A pair of dry ball bearings catches a pump's shaft when its magnetic bearings are off. This part holds their outer rings down in their pocket.

- Datum: the flat iron face round the pocket, with heights upward from it.
- Pocket: radius 15 mm. A shim of radius 13 to 14.9 mm lies on the upper outer ring. It is picked to stand 0.02 mm proud of the face, and pressing it flush preloads the bearings.
- The iron has three M3 threads at radius 18.5 mm, 120° apart. A wall rises round the face at radius 26 mm.
- The shaft passes through at radius 10.5 mm and can move 0.1 mm sideways. Purge nitrogen flows up beside it.
- At 4 mm height the shaft widens to radius 19.5 mm, with a sensor outside that. The shaft can sink 0.2 mm.
- Load: if a magnet pulls the shaft against its upper stop, the bearings push up with an estimated 810 N.
- Vacuum, no lubricant. 400 a year.

Only 0.02 mm of shim height makes the preload, so the clamping face has to be flatter than sheet comes. The retainer is therefore a turned and faced ring. Stainless 304 needs no plating in the vacuum.

- **Bore, radius 13 mm:** it covers the full 1.9 mm width of the shim. It also stands 2.5 mm off the shaft, which leaves the nitrogen its way up.
- **Outside, radius 25 mm:** 1 mm inside the surrounding wall, so the ring drops in freely and the bearings' pocket alone does the centring.
- **Thickness, 3 mm:** the widened shaft turns 4 mm above the seat and can sink 0.2 mm, so 0.8 mm stays free.
- **Screws:** three M3 with countersunk heads, because raised heads would reach the shaft. The countersinks are 1.65 mm deep and leave 1.35 mm of straight hole below. The 810 N makes 270 N for each screw, but it pushes at radius 14 mm, inside the screws, and the ring pries on its rim at 25 mm. Each screw therefore takes up to 270 × 11 / 6.5 = 457 N, or 457 / 5.03 = 91 MPa.

CAD program (build123d, mm):

```python
"""Lower retainer."""

from build123d import *

METRIC = {3: (0.5, 5.5, 2.5, 3.4), 4: (0.7, 7, 3, 4.5), 5: (0.8, 8.5, 4, 5.5), 6: (1, 10, 5, 6.6), 8: (1.25, 13, 6, 9)}
sunk_head_d = 6.7
lower_retainer = (13, 25, (18.5, 3, 0))
retainer_t = 3


def turned(section):
    with BuildPart() as body:
        with BuildSketch(Plane.XZ):
            with BuildLine():
                Polyline(section, close=True)
            make_face()
        revolve(axis=Axis.Z)
    return body.part


def ring(inner, outer, height, z=0):
    return turned([(inner, z), (outer, z), (outer, z + height), (inner, z + height)])


def make_retainer(inner, outer, screws):
    with BuildPart() as retainer:
        add(ring(inner, outer, retainer_t))
        with Locations((0, 0, retainer_t)), PolarLocations(*screws):
            CounterSinkHole(METRIC[3][3] / 2, sunk_head_d / 2, counter_sink_angle=90)
    return retainer.part


result = make_retainer(*lower_retainer)
```
